Water enters a pool robot's debris basket at the front and leaves partly through the rear wall. This part strains it there.

- The rear wall is a polypropylene moulding 2.4 mm thick, made in the same shop. Measured from the boat's centre line and keel, its windows lie within 111.5 mm to either side and between 38 and 104.5 mm high. The largest is about 50 × 20 mm.
- The wall's flat inner face is 270 mm wide and runs from 28 to 152 mm high, its lower corners rounded to 30 mm.
- Hold back everything from 0.7 mm up, also at the edges.
- Up to 1 kg of wet leaves may lean on it when the basket is tipped out.
- Leaves must rinse off the inside without catching.
- Chlorine, salt and sun.
- One per basket, 50,000 baskets a year.

Holes under 0.7 mm can't be moulded over such an area, so the strainer is woven: cloth of UV-stabilised polyester monofilament, 0.3 mm thick with 0.55 mm openings. Nylon would miss the need for chlorine and sun: both make its thin threads brittle, and they then tear. Polyester withstands the pool's water and sun; it melts at about 255 °C, so it also stands the polypropylene shot on to it at about 230 °C. It is cut from the roll on a steel-rule die, which costs little and makes a piece at every stroke.

One rectangle, 230 × 76 mm, covers all the windows. It runs from 32 to 108 mm high and passes them by 3.5 mm at the sides and top and by 6 mm at the bottom. The basket is moulded on to that border and on to the bars between the windows, so no gap is left at an edge and no glue is needed. The cloth lies flush in the inner face, where leaves find nothing to catch on.

The load is slight. 10 N spread over the cloth's 17,500 mm² puts 0.6 N on the largest window. The corners are rounded to 3 mm and stay clear of the wall's own rounded corners.

The part in FreeCAD (millimetres):

```python
"""Rear mesh of UV-stabilised polyester cloth with openings of 0.55, drawn flat and as a closed sheet: x from the boat's centre line, y the height above the keel, z = 0 the face toward the leaves."""

import FreeCAD as App
import Part
from FreeCAD import Vector

MESH_T = 0.3

cloth = Part.makeBox(230, 76, MESH_T, Vector(-115, 32, 0))
corners = [e for e in cloth.Edges if abs(e.CenterOfMass.z - MESH_T / 2) < 0.01]
cloth = cloth.makeFillet(3, corners)

result = cloth
Part.show(result)
```
